Pressing this part with a finger frees an 8 mm air tube (up to 8.15 mm) from its fitting. The tube runs through it. It slides in a bush with a 10 mm bore, 9.8 mm long, widened to 11 mm over the inner 2.4 mm; the bush's inner end is the datum.

Ahead of the datum stand eight spring teeth. Their near faces slope inward and forward at 45°, from a 9.3 mm circle at 0.37 mm to a 7.7 mm circle at 1.2 mm. The part should touch them at rest, push them 0.9 mm forward and then stop on the bush's outer face, 14.5 mm across, under up to 200 N. It must give way outward by 0.4 mm when the teeth close, and never fall out. Yearly need: 50,000.

To stay captive, the inner end must be wider than the bore that it enters through. I turn the nose under size from ductile brass (C260), plate it dark nickel, pass it through the bush and open it with a drift. A brass that bears flaring is essential here.

As finished, the nose is 8.6 mm at its tip and widens at 25° to the axis up to a 10.6 mm bead. The tip spreads the teeth, and the taper behind it stays clear of them. The bead overlaps the 10 mm bore by 0.3 mm all round, and its 45° back meets the bush after 0.4 mm of outward movement.

The 9.8 mm sleeve has a bore of 8.2 mm, which clears the largest tube, with a 0.6 mm chamfer at the entry. The button is 15.8 mm across and 2 mm thick, rounded for the finger. An overall length of 13.4 mm leaves 0.9 mm between button and bush.

The model, in CadQuery:

```python
"""Release ring. A stiff sleeve. Its nose is turned under size to pass the bush, and a drift then opens it to the tube's bore.

Drawn as finished, with z = 0 at the nose's tip and z rising toward the button. At rest the bush's inner end is at z = 0.73.
"""

from math import cos, radians, sin, tan
import cadquery as cq

PLAY = 0.1
EDGE = 0.2
LEAD_L, LEAD_ANGLE = 0.6, 25  # chamfer at the tube's entry, and the nose's taper to the axis
TUBE_D = 8  # ISO 14743 push-in tube
PIPE_L = 9.5
HEX_AT = 37
HEX_L = 7.5
FITTING_HEX_L = 13
FITTING_END_L = 3.3
SHOULDER_L = 0.5
STRIP = 0.25
TOOTH_ANGLE = 45
TOOTH_BEND = 1
TOOTH_ROOT_D = 11.1
BUSH_FLANGE_L = 0.8
BUSH_L = 9
BUSH_BORE = 10
BUTTON_D, BUTTON_L, BUTTON_ROUND, RELEASE_PUSH = 15.8, 2, 0.7, 0.9
BEAD, BEAD_LAND = 0.4, 0.3  # keeps the release ring in the bush
FITTING_AT = HEX_AT + HEX_L - PIPE_L
TUBE_BORE = TUBE_D + 2 * PLAY
FITTING_L = PIPE_L + SHOULDER_L + FITTING_HEX_L + FITTING_END_L
BUSH_AT = FITTING_AT + FITTING_L - BUSH_L
LENGTH = BUSH_AT + BUSH_L + BUSH_FLANGE_L + RELEASE_PUSH + BUTTON_L
KNEE_R = TOOTH_ROOT_D / 2 - (TOOTH_BEND + STRIP) * sin(radians(TOOTH_ANGLE))
KNEE_H = (TOOTH_BEND + STRIP) * (1 - cos(radians(TOOTH_ANGLE)))
SPREADER_D, RELEASE_D = TUBE_BORE + 2 * EDGE, BUSH_BORE - 2 * PLAY
RELEASE_AT = BUSH_AT - KNEE_H - (KNEE_R - SPREADER_D / 2) * tan(radians(TOOTH_ANGLE))  # its nose rests on the teeth
RELEASE_L = LENGTH - RELEASE_AT
BEAD_TO = ((RELEASE_D - SPREADER_D) / 2 + BEAD) / tan(radians(LEAD_ANGLE)) + BEAD_LAND


def half_section(*corners):
    """Sketches the outline of a turned piece from (diameter, z) corners."""
    return cq.Workplane("XZ").polyline([(d / 2, z) for d, z in corners]).close()


bead_d, button = RELEASE_D + 2 * BEAD, RELEASE_L - BUTTON_L
ring = (
    half_section((TUBE_BORE, 0), (SPREADER_D, 0),
                 (bead_d, BEAD_TO - BEAD_LAND), (bead_d, BEAD_TO), (RELEASE_D, BEAD_TO + BEAD),
                 (RELEASE_D, button), (BUTTON_D, button), (BUTTON_D, RELEASE_L), (TUBE_BORE, RELEASE_L))
    .revolve(360, (0, 0, 0), (0, 1, 0))
    .edges("%CIRCLE").edges(cq.selectors.RadiusNthSelector(-1)).fillet(BUTTON_ROUND)
    .faces(">Z").edges("%CIRCLE").edges(cq.selectors.RadiusNthSelector(0)).chamfer(LEAD_L)
)

result = ring
```
